Requirements for a spacer between a caster's mounting plate and the chassis outrigger above it, on a 500 kg transport vehicle:

- Heights are from the floor. The mounting plate's upper face is at 113 mm and the outrigger's underside at 150.
- The outrigger is a square steel tube, 40 mm wide with 3 mm walls, and ends 20 mm beyond the caster's swivel axis. The plate is steel, 80 × 110 mm, centred on that axis, with a 10 mm hole in its middle.
- The caster pushes up with as much as 3000 N. Its wheels touch the floor 30 mm off the swivel axis, in any direction.
- All four plates must end up in one plane, as the vehicle stands on them without springs.
- It is joined to both neighbours for good, and coated with them.

The vehicles are used indoors. 400 pieces a year.

The gap is 37 mm, so this is a short post that must carry bending as well as weight. I saw it from 40 × 40 × 3 mm square tube in S235. Two of its walls then stand directly under the outrigger's side walls, and most of the load doesn't have to cross a thin, unsupported face.

The section has about 430 mm² and a modulus of about 4800 mm³. Weight alone gives 3000 / 430 = 7 MPa. The wheels' offset adds 3000 N × 30 mm = 90 N m, or 19 MPa when it points square to a wall. Toward a corner the modulus is only about 3600 mm³, and it adds 25 MPa. Strength is ample; the matching width decides the size.

Both ends are cut square and welded all round. The plate's hole lets air out of the closed tube. The common plane comes from welding with all four plates lying on a flat table, so the saw's length tolerance can go into the upper weld gap.

The part in CadQuery (millimetres):

```python
"""Caster leg. z = 0 is its foot, on the mounting plate's upper face, 113 above the floor."""

import cadquery as cq

TUBE, TUBE_WALL, TUBE_R = 40, 3, 4.5
TUBE_Z = 170
TUBE_BOTTOM = TUBE_Z - TUBE / 2
CASTER_H = 105
SEAT_T = 8


def tube(width, height, wall, radius, length):
    outer = cq.Workplane("XY").rect(width, height).extrude(length).edges("|Z").fillet(radius)
    bore = (
        cq.Workplane("XY")
        .rect(width - 2 * wall, height - 2 * wall)
        .extrude(length)
        .edges("|Z")
        .fillet(radius - wall)
    )
    return outer.cut(bore)


CASTER_LEG_L = TUBE_BOTTOM - CASTER_H - SEAT_T

leg = tube(TUBE, TUBE, TUBE_WALL, TUBE_R, CASTER_LEG_L)

result = leg
```
